A servo motor drives the reducer in a robot's elbow through this gear, at up to 2,970 rpm and 6.3 N m peak. All positions run from the motor's flange. The motor has a 2.5 mm spigot and a 16 mm shaft, 25 mm long, with a 5 mm wide key and an M6 thread in its end. Two 42-tooth gears, module 1, 20°, 8 mm wide, lie opposite each other with their axes 31.5 mm from the shaft's, between 46 and 54 mm. A lip seal for a 30 mm running surface sits between 5 and 12 mm and keeps the reducer's grease out of the motor. 3,000 a year are wanted.

A centre distance of 31.5 mm with 42 teeth of module 1 leaves 21 teeth for this gear. The peak gives 6.3 / 0.0105 = 600 N at the pitch circle, shared by two meshes. Each tooth sees about 300 / (8 × 1 × 0.33) = 114 N/mm² in bending.

The surface matters more, since teeth and seal both run on it. So the gear is 16MnCr5, turned, hobbed and case hardened, then ground in the bore and on the seal track.

The 30 mm sleeve starts at 3 mm, clear of the motor's spigot, and carries the seal. Beyond it the stem is 18 mm across, under the 18.5 mm root circle, and 14 mm long. That lets a hob of up to 40 mm diameter run out clear of the sleeve; the common 50 mm hob would cut into it. The teeth reach from 45 to 55 mm and overlap their mates by 1 mm at each end.

The bore ends on the shaft's end face at 25 mm. A 6.6 mm hole goes on through the stem for a long M6 screw that clamps the gear there, while the keyway takes the torque. Hole and keyway would also lead grease round the lip seal to the motor, so the screw's head is set in liquid sealant.

The keyway is slotted from the motor's end. In the full wall of the closed bore the tool would have no room to run out, so the bore has a turned groove from 22 to 25 mm, and the keyway ends in it. The keyway's corners reach 21.2 mm across and the groove 22 mm. It leaves 4 mm of wall under the sleeve.

CAD program (build123d, mm):

```python
"""U input gear."""

from collections import namedtuple
from math import acos, atan2, cos, degrees, hypot, pi, radians, sin, sqrt, tan
from build123d import *

CUT = Mode.SUBTRACT
X, Y, Z = Vector(1, 0, 0), Vector(0, 1, 0), Vector(0, 0, 1)
PLUG = 9.728  # pipe thread R 1/8, ISO 7-1
PITCH = {3: 0.5, 4: 0.7, 5: 0.8, 6: 1, 8: 1.25, 10: 1.5, 12: 1.75, 16: 2, 20: 2.5, PLUG: 0.907}
CLEAR = {3: 3.4, 4: 4.5, 5: 5.5, 6: 6.6, 8: 9, 10: 11, 12: 13.5, 16: 18}
LEAD_IN = 0.5


def polar(r, angle):
    return r * cos(radians(angle)), r * sin(radians(angle))


def facing(at, way):
    """A frame with its z along way."""
    across = Y if abs(way.X) > 0.99 else X
    return Plane(at, x_dir=across - way * across.dot(way), z_dir=way).location


def point(frame, at):
    return (frame * Pos(*at)).position


def direction(frame, way):
    return point(frame, way) - frame.position


def pilot(c):
    """Diameter and depth of the hole that is drilled before a tap or a reamer."""
    if "tap" in c.kind:
        return round(c.d - PITCH[c.d] + 0.001, 1), c.depth + 2 * PITCH[c.d] * (c.kind == "tap")
    return c.d - (0.2 if c.d < 10 else 0.4), c.depth + (c.kind == "blind ream")


def machine(features):
    """Cuts the features out of the part that is being built."""
    tools = []
    for c in features:
        plane = Plane(facing(c.at, c.way))
        if c.kind == "face":
            tools.append(Solid.make_box(*c.d, c.depth, Plane(plane.location * Pos(-c.d[0] / 2, -c.d[1] / 2, -c.depth))))
            continue
        r = c.d / 2
        side = [(r, 0), (r, -c.depth), (0, -c.depth)]
        if c.kind in ("tap", "blind ream"):
            core, floor = pilot(c)[0] / 2, pilot(c)[1]
            side[2:] = [(core, -c.depth), (core, -floor), (0, -floor - core * tan(radians(20)))]
        if c.kind == "fit":
            side[:1] = [(r + LEAD_IN, 0), (r, -LEAD_IN)]
        half = Face(Wire.make_polygon([plane.from_local_coords((u, 0, v)) for u, v in [(0, 0), *side]]))
        tools.append(Solid.revolve(half, 360, Axis(c.at, c.way)))
    if tools:
        add(tools, mode=CUT)


def corners(points, r=0):
    """The corner circles of an anticlockwise polygon; a point may give its own radius."""
    circles = []
    for a, b, c in zip(points[-1:] + points[:-1], points, points[1:] + points[:1]):
        into, out = (Vector(b[:2]) - Vector(a[:2])).normalized(), (Vector(c[:2]) - Vector(b[:2])).normalized()
        radius = b[2] if len(b) > 2 else r
        centre = Vector(b[:2]) + (out - into).normalized() * (radius / sqrt((1 + into.dot(out)) / 2))
        circles.append((centre.X, centre.Y, radius if into.cross(out).Z > 0 else -radius))
    return circles


def oblong(u0, u1, v0, v1, r=0):
    return corners([(u0, v0), (u1, v0), (u1, v1), (u0, v1)], r)


def straights(circles, grow=0):
    """The straights of a band laid anticlockwise round circles (x, y, r); a negative r is a hollow corner."""
    lines = []
    for (x0, y0, r0), (x1, y1, r1) in zip(circles, circles[1:] + circles[:1]):
        out = Vector(polar(1, degrees(atan2(y1 - y0, x1 - x0) - acos((r0 - r1) / hypot(x1 - x0, y1 - y0)))))
        lines.append((Vector(x0, y0) + out * (r0 + grow), Vector(x1, y1) + out * (r1 + grow)))
    return lines


def outline(circles, plane=Plane.XY, grow=0):
    """A sketch of that band, grown all round by grow."""
    lines = straights(circles, grow)
    with BuildSketch(plane) as sketch:
        with BuildLine():
            for (a, b), (c, d) in zip(lines, lines[1:] + lines[:1]):
                Line(a, b)
                if (c - b).length > 1e-6:
                    TangentArc(b, c, tangent=b - a)
        make_face()
    return sketch.sketch


def across(axis, at):
    """The sketch plane square to an axis: (y, z) on x, (x, z) on y, (x, y) on z."""
    return {"x": Plane.YZ.offset(at), "y": Plane.XZ.offset(-at), "z": Plane.XY.offset(at)}[axis]


def slab(circles, axis, start, end, mode=Mode.ADD, grow=0, edge=(0, 0)):
    """Extrudes an outline along an axis; edge rounds its rims at the start and at the end."""
    way = {"x": X, "y": Y, "z": Z}[axis] * (1 if end > start else -1)
    with BuildPart() as feature:
        extrude(outline(circles, across(axis, start), grow), amount=abs(end - start), dir=way)
        for k, r in zip((0, -1), edge):
            if r:
                fillet(feature.faces().sort_by(Axis((0, 0, 0), way))[k].edges(), r)
    add(feature.part, mode=mode)


def turned(profile, frame=Location(), mode=Mode.ADD):
    """Revolves a profile of (diameter, z) about z; a third figure chamfers that corner, or rounds it if negative."""
    with BuildSketch(Plane.XZ) as half:
        with BuildLine():
            Polyline(*[(p[0] / 2, p[1]) for p in profile], close=True)
        make_face()
        for d, z, size in (p for p in profile if len(p) > 2):
            corner = half.vertices().sort_by_distance((d / 2, z))[0]
            if size > 0:
                chamfer(corner, size)
            else:
                fillet(corner, -size)
    revolve(frame * half.sketch, Axis(frame.position, direction(frame, Z)), mode=mode)


def gear_teeth(module, teeth, z0, z1, backlash):
    """Cuts involute teeth of 20 degrees into a blank, one of them on +x."""
    r, base = module * teeth / 2, module * teeth / 2 * cos(radians(20))
    root, tip = r - 1.25 * module, r + 1.1 * module
    roll = lambda radius: tan(acos(base / radius)) - acos(base / radius)
    half = lambda radius: degrees((pi - 2 * backlash) * module / (4 * r) + roll(r) - roll(max(radius, base)))
    flank = lambda radius, side, turn=0: polar(radius, side * half(radius) + turn)
    with BuildLine() as tooth:
        for side in (1, -1):
            ThreePointArc(*[flank(radius, side) for radius in (max(root, base), r, tip)])
            if base > root:
                Line(flank(root, side), flank(base, side))
        Line(flank(tip, -1), flank(tip, 1))
        Line(flank(root, 1), flank(root, -1, 360 / teeth))
    wheel = Wire([edge.rotate(Axis.Z, 360 * k / teeth) for k in range(teeth) for edge in tooth.edges()])
    extrude(Pos(0, 0, z0) * Face(Wire.make_circle(tip + module), [wheel]), amount=z1 - z0, dir=Z, mode=CUT, clean=False)


def keyway(shaft, z0, z1, mode=CUT):
    """A hub's keyway on +x, or the key itself."""
    width, over = KEYS[shaft]
    slab(oblong(0, shaft / 2 + over - (0 if mode == CUT else 0.2), -width / 2, width / 2), "z", z0, z1, mode)


BACKLASH = 0.04
KEYS = {8: (3, 1.4), 16: (5, 2.3), 19: (6, 2.8)}  # shaft: key width, depth in the hub
Servo = namedtuple("Servo", "square plate length spigot pcd screw shaft out")
MEDIUM_SERVO = Servo(100, 10, 145, 80, 115, 6, 16, 25)
Reducer = namedtuple("Reducer", "flange body carrier z0 z1 module pinion wheel")
U_RV = Reducer(145, 124, 105, 20, 38, 1, 21, 42)  # 81 to 1: 2970 rpm at 220 degrees a second
INPUT_SLEEVE = 30
SHORT_INPUT = 55
INPUT_FACE = 10
KEY_GROOVE = (22, 3)  # at the bore's end, where the keyway's tool runs out: diameter, width
Round = namedtuple("Round", "profile features teeth key", defaults=((), None, None))


def round_piece(profile, features=(), teeth=None, key=None):
    with BuildPart() as piece:
        turned(profile)
        machine(features)
        if key:
            keyway(*key)
        if teeth:
            gear_teeth(*teeth)
    return piece.part


def input_gear(servo, reducer, length):
    """Profile, holes, teeth and keyway of the gear on a main motor's shaft; the lip seal runs on its sleeve"""
    tip, stem = reducer.module * (reducer.pinion + 2), int(reducer.module * (reducer.pinion - 2.5) - 0.4)
    profile = [(servo.shaft, 3, 0.5), (INPUT_SLEEVE, 3, 0.5), (INPUT_SLEEVE, servo.out + 6, 1), (stem, servo.out + 6, -1), (stem, length - INPUT_FACE, -0.5),
               (tip, length - INPUT_FACE), (tip, length, 0.5), (CLEAR[6], length), (CLEAR[6], servo.out),
               (KEY_GROOVE[0], servo.out), (KEY_GROOVE[0], servo.out - KEY_GROOVE[1]), (servo.shaft, servo.out - KEY_GROOVE[1])]
    return Round(profile, (), (reducer.module, reducer.pinion, length - INPUT_FACE, length, BACKLASH), (servo.shaft, 3, min(servo.out - 2, 27)))


U_INPUT_GEAR = input_gear(MEDIUM_SERVO, U_RV, SHORT_INPUT)

result = round_piece(*U_INPUT_GEAR)
```
